- Brings oil into the base end of a hydraulic cylinder that shuts a log grapple.
- Sits on a steel barrel of 48 mm outside diameter and 4 mm wall, over a 5 mm oil hole.
- Datum: the cylinder's base pin. The hole is 42 mm along the barrel; a welded seam ends at 26 mm and must stay clear.
- Takes a G1/4 hose stud with a bonded seal of 20.6 mm outside diameter. ISO 1179-1 asks for 12.5 mm of full thread.
- 175 bar, with surges to 200 bar.
- The barrel's bore is finished afterwards and must not be marked.
- 300 a year.

A 4 mm wall is too thin for 12.5 mm of thread, so the thread needs a boss of its own. It is parted from S355 bar, which welds to the barrel, and a 24 mm radius saddle is milled in its foot.

The seal sets the diameter: 22 mm gives the 20.6 mm ring a full seat. It also leaves 4.4 mm of wall outside the thread, where 175 bar makes only 17.5 × 13.2 / 8.8 = 26 MPa. The boss's edge stays 5 mm clear of the seam.

The face stands 18.5 mm above the barrel. The tap goes in 16 mm, enough for its tapered tip beyond the full thread, and stops 2.5 mm short of the barrel. The 11.8 mm core runs right through to the oil hole. Tapping waits until after welding, so heat can't distort the thread.

CAD program (CadQuery, mm):

```python
"""Port boss. The origin is on the barrel's axis, 42 mm from the base pin; y runs along the barrel and z out of the port."""

import cadquery as cq

PORT_D = 13.16
PORT_CORE = 11.8
PORT_THREAD, PORT_DEPTH = 16, 18.5  # how deep the tap's tip goes, for the 12.5 of full thread of ISO 1179-1, and the face's height above the barrel
BARREL_D = 48
BOSS_D, BOSS_TOP = 22, BARREL_D / 2 + PORT_DEPTH

boss = (
    cq.Workplane("XY")
    .circle(BOSS_D / 2)
    .extrude(BOSS_TOP)
    .faces(">Z")
    .workplane(origin=(0, 0, BOSS_TOP))
    .cboreHole(PORT_CORE, PORT_D, PORT_THREAD)
)

# saddle for the barrel
barrel = cq.Workplane("XZ").circle(BARREL_D / 2).extrude(BOSS_D, both=True)

result = boss.cut(barrel)
```
